- Joins a 2 mm shaft to the thin steel cup of a fan rotor, and keeps the two square.
- Datum: the inside face of the cup's floor; outward is positive.
- Cup floor 0.5 thick, with a Ø3.8 hole.
- The shaft ends at +0.9 and is 2.02 across where it is gripped.
- A preload spring, 2.2 inside and 2.8 outside, pushes outward with 2.6 N. It stands on a bearing face at −4.1 and needs a length of 2.4.
- A fixed tube ends at −2.0, its flat end 5.4 to 6.2 in diameter. A 20 N push on the rotor must land there after 0.3 of travel.
- Torque about 1.5 mN m, at 9,500 rpm.
- Yearly need 600,000, two a fan.

The cup's floor is too thin to grip a shaft, so the bush supplies length: 2.6 mm of bore, reamed to 2.0 for a press fit on the 2.02 shaft.

I take brass C260, which heads and rivets without cracking. It is headed hollow, so little metal is lost, then reamed.

A flange, 6.2 mm across and 1.7 thick, seats flat on the floor. Its other face lies at −1.7, which gives the spring its 2.4 mm and leaves 0.3 to the tube. The flange covers the tube's flat end, so a 20 N push presses on about 7 mm², under 3 MPa.

The Ø3.8 shank centres the cup. Its end is riveted to a head of 4.6 × 0.4 mm, which clamps the floor and swells the shank tight in the hole.

CAD program (OpenSCAD, mm):

```openscad
// Bush. As riveted over the cup's floor. The brief's datum, the floor's inside face, lies at z = 13.5; +z is outward.

$fn = 96;

cup_t = 0.5;
cup_top = 14;
cup_floor = cup_top - cup_t;
bush_d = 6.2;
bush_z = 11.8;
shank_d = 3.8;
rivet_d = 4.6;
rivet_h = 0.4;
shaft_d = 2;
shaft_top = cup_top + rivet_h;

bore = shaft_d / 2;

rotate_extrude()
    polygon([
        [bore, bush_z],
        [bush_d / 2, bush_z],
        [bush_d / 2, cup_floor],
        [shank_d / 2, cup_floor],
        [shank_d / 2, cup_top],
        [rivet_d / 2, cup_top],
        [rivet_d / 2, shaft_top],
        [bore, shaft_top]
    ]);
```
